- One arm of a small robot's wheel suspension. Eight in each robot, all alike: 1,600 a year.
- It links two pivots 50 mm apart, whose axes run lengthwise. Datum, at a front wheel: v is measured forward from the wheel's axle.
- At each pivot a block 24 mm thick (v -14 to 10), with a bush's 1 mm flange on either face, turns on a steel sleeve, 8 mm outside and 5.1 mm bore, from v -15.1 to 11.1. The arm must hold the sleeve still.
- The arm swings 6° down and 22.5° up.
- The steered wheel's axis stands 9.5 mm outboard of the outer pivot. At 30° of lock the wheel's flat inner face passes 12 mm from that axis and comes close behind the arm.
- A wheel that strikes a threshold brings 300 N lengthwise, 93 mm from the inner pivot, shared by two arms.
- Wet floors and grit are normal.

Both ends have to grip a sleeve while a 24 mm block turns between, so the arm is an H with a fork at either end.

- The outline, two 17 mm bosses joined by an 11 mm web, comes from an extruded 6061 bar. Only forks, holes and bevels are milled, which suits 1,600 a year.
- Each fork is 26.3 mm wide, 0.1 mm more than the sleeve. It slips on over flared tips, and an M5 screw then draws the legs tight on the sleeve.
- The rear leg is 8 mm thick for the M5 thread. The front leg only has a clearance hole, so 5 mm is enough.
- Each arm takes 150 N across. If the legs share it, 75 N × 20.5 mm bends the thin one at about 33 MPa. The swing moment adds about 8 MPa. Drawing the fork shut by 0.1 mm bends the thin leg by about 0.08 mm, which adds more than both: about 100 MPa, or up to 150 MPa where the sleeve's end keeps the leg's tip from tilting. In all that is up to about 190 MPa, still below the 240 MPa at which 6061-T6 may yield.
- The rear leg's ends have a 4 mm bevel. At full lock this leaves about 3 mm to the wheel instead of 1.3 mm.

The part in CadQuery (millimetres):

```python
"""Wishbone. Along x, its pivots along y, which is v."""

import cadquery as cq

CLEAR = {2: 2.4, 3: 3.4, 4: 4.5, 5: 5.5}  # clearance holes
SIDES = (1, -1)
ARM_L = 50
BLOCK_V = (-14, 10)  # the faces of the block that turns at each pivot
BOSS_R, ARM_WEB, ARM_BRIDGE, FORK_R, ARM_LEGS = 8.5, 11, 9, 3.5, (8, 5)
ARM_BEVEL = 4  # on the tapped leg's ends, to clear the steered wheel
BUSH_FLANGE = 1
END_PLAY = 0.1
FORK_PLAY, FORK_FLARE = 0.1, (2.5, 0.8)  # the fork slips over the sleeve, and its screw draws it shut; length and depth of the lead-in at its tips
FORK_V = (BLOCK_V[0] - BUSH_FLANGE - END_PLAY, BLOCK_V[1] + BUSH_FLANGE + END_PLAY + FORK_PLAY)


def across(v):
    """The x-z plane at y = v; what is extruded from it runs toward -y."""
    return cq.Workplane("XZ", origin=(0, v, 0))


def wishbone_blank(front, back):
    pivots = [(s * ARM_L / 2, 0) for s in SIDES]
    return (
        across(front)
        .rect(ARM_L, ARM_WEB)
        .extrude(front - back)
        .pushPoints(pivots)
        .circle(BOSS_R)
        .extrude(front - back)
        .edges("|Y")
        .filter(lambda e: abs(abs(e.Center().z) - ARM_WEB / 2) < 1e-4)
        .fillet(6)
    )


def fork_room():
    """The room between a wishbone's legs, which flares at their tips."""
    root, tip, (length, depth) = ARM_BRIDGE / 2, ARM_L / 2 + BOSS_R, FORK_FLARE
    low, high = FORK_V
    return (
        cq.Workplane("XY", origin=(0, 0, -BOSS_R - 1))
        .polyline([
            (root, low),
            (tip - length, low),
            (tip + length, low - 2 * depth),
            (tip + length, high + 2 * depth),
            (tip - length, high),
            (root, high),
        ])
        .close()
        .extrude(2 * BOSS_R + 2)
        .edges("|Z")
        .edges("<X")
        .fillet(FORK_R)
    )


back, front = FORK_V[0] - ARM_LEGS[0], FORK_V[1] + ARM_LEGS[1]
pivots = [(s * ARM_L / 2, 0) for s in SIDES]

fork = fork_room()
bevels = (
    cq.Workplane("XY", origin=(0, 0, -BOSS_R - 1))
    .pushPoints([(s * (ARM_L / 2 + BOSS_R + 1), back - 1) for s in SIDES])
    .polygon(4, 2 * (ARM_BEVEL + 2))
    .extrude(2 * BOSS_R + 2)
)

arm = wishbone_blank(front, back).cut(fork).cut(fork.mirror("YZ")).cut(bevels)
arm = arm.cut(across(front).pushPoints(pivots).circle(CLEAR[5] / 2).extrude(ARM_LEGS[1] + 0.1))
arm = arm.cut(across(back).pushPoints(pivots).circle(5 / 2).extrude(-ARM_LEGS[0] - 0.1))  # tapped M5

result = arm
```
